Needed: the bolt that locks a drone's folding arm, 1,800 a year, exposed to damp and grit.

Datum: the fold axis.
- It slides up and down in a 6.00 mm slot across the arm's 19.94 mm journal, with 3 mm of travel.
- Outside the journal is a fixed ring, 20 mm inside and 32 mm outside. Its notches are 5.94 mm wide at the mouth, 3.4 mm deep, and narrow by 5° a side. Between notches the ring's ceiling is level with their mouths.
- Two springs, 3.7 mm across, lift it from below, 11.2 mm either side of the axis.
- A button with an 8 mm stem stands on its middle, held by an M3 screw from above.
- Locked, it carries 28 N m between journal and ring without play in the notches. Pressed, it must swing clear of them.

The whole 28 N m crosses this small piece, so it is hardened stainless steel 420, milled and passivated. Bought quenched and tempered, it needs no heat treatment that could warp it after cutting.

At 30 mm long it ends 1 mm inside the ring's rim and has 5.4 mm of flank in each notch. Each end carries 28 N m / (2 × 12.3 mm), about 1,140 N. It is 3.5 mm high: 2.5 mm enters the notch and 1 mm stays below. A 3 mm press therefore clears the ceiling by 0.5 mm.

The middle is 5.94 mm wide, which leaves 0.06 mm in the slot. The ends taper by the notches' 5° from 9.4 mm outward, just inside the ring's bore, so they wedge tight under the springs. Sides and flanks are held to 0.01 mm.

Pockets 0.6 mm deep keep the springs in place. The middle is tapped M3 through its full height.

The part in FreeCAD (millimetres):

```python
"""Lock bar. Along y. Its middle slides in the journal's slot, and its tapered ends bolt the arm to the fixed ring."""

from math import radians, tan

import FreeCAD as App
import Part
from FreeCAD import Vector

M3 = 3
WELL_D = 4
WELL_V = 11.2
LOCK_L, LOCK_W, LOCK_H = 30, 5.94, 3.5
LOCK_BITE = 2.5
TAPER, TAPER_FROM, TAPER_RUN_OUT = 5, 9.4, 1.8  # degrees a side: the flanks seat without play, and no load cams them out
SPRING_SEAT = 0.6
WELLS = [(0, -WELL_V), (0, WELL_V)]


def flank(height):
    """Half the width of the lock bar's ends and of their notches, at that height above the notch's mouth."""
    return LOCK_W / 2 - height * tan(radians(TAPER))


bar = Part.makeBox(LOCK_W, LOCK_L, LOCK_H, Vector(-LOCK_W / 2, -LOCK_L / 2, 0))

run_out_x = -flank(LOCK_BITE) - TAPER_RUN_OUT
profile = Part.Face(Part.makePolygon([
    Vector(run_out_x, TAPER_FROM, 0),
    Vector(-flank(LOCK_BITE - LOCK_H), TAPER_FROM, 0),
    Vector(-flank(LOCK_BITE), TAPER_FROM, LOCK_H),
    Vector(run_out_x, TAPER_FROM, LOCK_H),
    Vector(run_out_x, TAPER_FROM, 0),
]))
straight = profile.extrude(Vector(0, LOCK_L / 2, 0))
run_out = profile.revolve(Vector(run_out_x, TAPER_FROM, 0), Vector(0, 0, -1), 90)
taper = straight.fuse(run_out)

tapers = [taper, taper.mirror(Vector(0, 0, 0), Vector(0, 1, 0))]
tapers += [t.mirror(Vector(0, 0, 0), Vector(1, 0, 0)) for t in tapers]
for t in tapers:
    bar = bar.cut(t)

for x, y in WELLS:
    bar = bar.cut(Part.makeCylinder(WELL_D / 2, SPRING_SEAT, Vector(x, y, 0)))
bar = bar.cut(Part.makeCylinder(M3 / 2, LOCK_H))

result = bar.removeSplitter()
Part.show(result)
```
